Crews join a tether to its crawler at the manhole, in gloves and without tools. This part draws the plug into the socket and then carries the full pull.

Datum: the socket's end face; distances rearward.
- Socket: stainless, male M30 × 1.5 from −13.5 to 0. Its 36 mm body ends at −16.5.
- Plug: a 27.5 mm flange from 0 to 3, then a 25 mm body to 32 with an O-ring at 10. The ring needs a 25.3 mm bore round it.
- The part slides on over the plug's rear end.
- Pull: 4.4 kN along the axis.
- Sewage, grit, dragging on concrete.
- 120 needed each year.

The nut is turned and milled complete from stainless bar, because it drags on concrete and must not corrode to the socket. Stainless threads gall on each other when dry or gritty, so the crew wipes both clean and greases them at each joining.

Its front 16 mm is threaded M30 × 1.5 and covers the socket's whole thread. About 12.5 mm engages: 4,400 / (π × 30 × 12.5 × 0.5) = 7.5 MPa in shear, so the size comes from the socket and not from strength. A 30.5 mm relief, 3 mm long, follows the thread and makes room for the plug's flange. It ends in the shoulder that presses on that flange.

Behind the shoulder the bore is 25.3 mm for 13 mm. That covers the plug's O-ring, which keeps grit from the thread and adds drag against loosening.

The outside is 40 mm across and 32 mm long, enough for a gloved hand, with 5 mm of wall over the thread between its grooves. Its ends have 2 mm chamfers, so that it slides over pipe joints. There are no flats, so a seized nut needs a strap wrench.

A smooth outside would fail a crew in wet gloves: at a friction of 0.1, a squeeze of 100 N from each side gives only 2 × 100 × 0.1 × 0.02 = 0.4 N m. So the nut has eight grooves along its whole length, 6 mm wide and 1.5 mm deep, whose walls the fingers push on: 30 N from each side adds 2 × 30 × 0.019 = 1.1 N m. The grooves are milled on the same lathe and run out in the chamfers; they leave 3.5 mm of wall over the thread and don't catch on pipe joints.

The part in CadQuery (millimetres):

```python
"""Coupling nut; z runs rearward, and the socket's end face is at z = 52."""

import cadquery as cq

LEAD = 0.4  # lead-in of seats and shaft ends
NUT_D = 40
NUT_Z = (36, 68)
SHELL_D = 25
SOCKET_END = 52
NUT_THREAD = 30
GRIP_GROOVES = (8, 6, 1.5)  # count, width and depth


def section(points):
    """Half section of a turned shape, from (diameter, z) corners."""
    return cq.Workplane("XZ").polyline([(d / 2, z) for d, z in points]).close()


def bore(d, z0, z1, lead=LEAD):
    """Corners of a through bore with a lead-in at each end, from z1 down to z0."""
    return [(d + 2 * lead, z1), (d, z1 - lead), (d, z0 + lead), (d + 2 * lead, z0)]


def rod(d, z0, z1, lead=LEAD):
    """Corners of an outside diameter with both edges broken, from z0 up to z1."""
    return [(d - 2 * lead, z0), (d, z0 + lead), (d, z1 - lead), (d - 2 * lead, z1)]


SHELL_FLANGE = SOCKET_END + 3
NUT_BORE = SHELL_D + 0.3


def nut_section(thread_d):
    (front, rear), relief = NUT_Z, SHELL_FLANGE - 3
    return [*rod(NUT_D, front, rear, 2), *bore(NUT_BORE, SHELL_FLANGE, rear, 0.3), (NUT_THREAD + 0.5, SHELL_FLANGE), (NUT_THREAD + 0.5, relief),
            (thread_d, relief), (thread_d, front)]


points = nut_section(NUT_THREAD)

piece = section(points).revolve(360, (0, 0, 0), (0, 1, 0))

count, width, depth = GRIP_GROOVES
grooves = (  # lengthwise, for wet gloves
    cq.Workplane("XY")
    .polarArray(NUT_D / 2, 0, 360, count)
    .box(2 * depth, width, 3 * NUT_Z[1])
)

result = piece.cut(grooves)
```
